The job is the output shaft of a small gearbox, with the gear that drives it. Positions are from the gearbox's outer face, outward positive.

A pinion of 12 teeth, module 0.4, shift +0.4, turns 6.9 mm off the axis between −10.9 and −6.6 mm; the shaft must run 1.83 times slower. The only bearing is a bronze bush, bore 4 H7, from −6.5 to +2.5 mm, with a 0.5 mm bevel at its inner mouth. The shaft must not slide out either way. The teeth of other gears turn below −10.75 mm, and a fixed boss stands 5.0 mm from the axis.

A wheel hub slides on from +4.5 to +12.5 mm, where the shaft ends. It needs a flat there, 8 mm long, that leaves 3.5 mm. The wheel brings 30 N sideways at +29.5 mm, and 0.9 N m in a jam. We build 9,000 a year.

Shaft and gear are one piece, since a pressed-on gear would need a joint good for 0.9 N m on a 4 mm shaft. The pinion, ratio and distance ask for 22 teeth. With a shift of −0.1 the tips reach 4.76 mm and clear the boss. The teeth are 3.7 mm wide, bevelled at the inner end to lead into mesh.

The gear's face stops the shaft from moving outward, and an E-clip outside the bush stops it from moving inward. The clip's groove, 3.2 mm across, is the weakest section. There 30 N × 27 mm bends it to 250 MPa, and 0.9 N m adds 140 MPa of shear, 350 MPa together. Hardened 42CrMo4 carries that and gives the bush a hard journal.

The bar is turned, the flat milled and the teeth hobbed. After hardening, the journal is ground to 3.97 mm, for 0.03 mm of running play. A 0.5 mm radius at the gear's shoulder fits the bush's bevel.

The model, in build123d:

```python
"""Output shaft. Shaft and output gear in one; the flat faces +x. z runs outward, and the gearbox's outer face lies at z = 23."""

from itertools import accumulate
from math import acos, cos, degrees, pi, radians, tan
from build123d import *

lead_in = 0.3  # chamfer of the tooth ends
box_l = 23
boss_h = 2.5
shaft_d, shaft_out, flat_l, flat_depth = 4, 12.5, 8, 0.5
shaft_play, shoulder_r, shaft_chamfer = 0.03, 0.5, 0.6
clip_groove_d, clip_groove_w = 3.2, 0.65  # DIN 6799 size 3.2
clip_z = box_l + boss_h + 0.05
shaft_end = box_l + shaft_out
module = 0.4
pressure_angle = 20
backlash = 0.04
stack_play = 0.3  # end play of all the gears on one pin
wheel_gap = 2 * stack_play  # at either end of the play, teeth that must not mesh stay 0.3 apart
gears = {  # the wheel's teeth, shift and width; the pinion's teeth and length. The two most loaded pinions have a full rim under 12 teeth
    "First gear": {"teeth": 22, "shift": 0, "w": 1, "pinion": 10, "l": 1.9},
    "Second gear": {"teeth": 24, "shift": -0.15, "w": 1, "pinion": 11, "l": 1.9},
    "Middle gear": {"teeth": 23, "shift": -0.15, "w": 1, "pinion": 10, "l": 2.5},
    "Fourth gear": {"teeth": 24, "shift": -0.15, "w": 1.6, "pinion": 12, "l": 2.7},
    "Last gear": {"teeth": 22, "shift": -0.1, "w": 2.1, "pinion": 12, "l": 4.3},
}
first_gear_z = 3
*wheel_zs, output_z = accumulate((size["w"] + wheel_gap for size in gears.values()), initial=first_gear_z)
output_gear = {"teeth": 22, "shift": -0.1, "z": output_z, "w": 3.7}
ON_BASE = (Align.CENTER, Align.CENTER, Align.MIN)


def tip_r(teeth, shift):
    return module * (teeth / 2 + 1 + shift)


def gear_outline(teeth, shift, topping=0):
    """Involute teeth with round roots; one tooth lies on +x."""
    alpha = radians(pressure_angle)
    base, tip, root = module * teeth / 2 * cos(alpha), tip_r(teeth, shift) - topping, module * (teeth / 2 - 1.25 + shift)
    half = (pi / 2 + 2 * shift * tan(alpha) - backlash / module) / teeth + tan(alpha) - alpha

    def flank(r, side, turn):
        roll = acos(base / r)
        return Vector(r, 0).rotate(Axis.Z, turn + side * degrees(half - tan(roll) + roll))

    radii, step = (base, (base + tip) / 2, tip), 360 / teeth
    with BuildSketch() as outline:
        with BuildLine():
            for k in range(teeth):
                rising, falling = ([flank(r, side, k * step) for r in radii] for side in (-1, 1))
                ThreePointArc(*rising)
                Line(rising[-1], falling[-1])
                ThreePointArc(*falling[::-1])
                ThreePointArc(falling[0], Vector(root, 0).rotate(Axis.Z, (k + 0.5) * step), flank(base, -1, (k + 1) * step))
        make_face()
    return outline.sketch


teeth = gear_outline(output_gear["teeth"], output_gear["shift"])
end_r = tip_r(output_gear["teeth"], output_gear["shift"]) - lead_in
with BuildPart() as shaft:
    extrude(teeth.moved(Pos(0, 0, output_z)), output_gear["w"])
    with Locations((0, 0, output_z)):  # the tooth ends lead into mesh as the gearbox is closed
        Cone(end_r, end_r + output_gear["w"], output_gear["w"], align=ON_BASE, mode=Mode.INTERSECT)
        Cylinder((shaft_d - shaft_play) / 2, shaft_end - output_z, align=ON_BASE)
    chamfer(shaft.edges().group_by(Axis.Z)[-1], shaft_chamfer)
    fillet(shaft.edges().filter_by(lambda e: e.is_closed).group_by(Axis.Z)[0], shoulder_r)
    with BuildSketch(Plane.XY.offset(clip_z)):
        Circle(shaft_d)
        Circle(clip_groove_d / 2, mode=Mode.SUBTRACT)
    extrude(amount=clip_groove_w, mode=Mode.SUBTRACT)
    with Locations((shaft_d / 2 - flat_depth, 0, shaft_end - flat_l)):
        Box(shaft_d, shaft_d, flat_l, align=(Align.MIN, Align.CENTER, Align.MIN), mode=Mode.SUBTRACT)

result = shaft.part
```
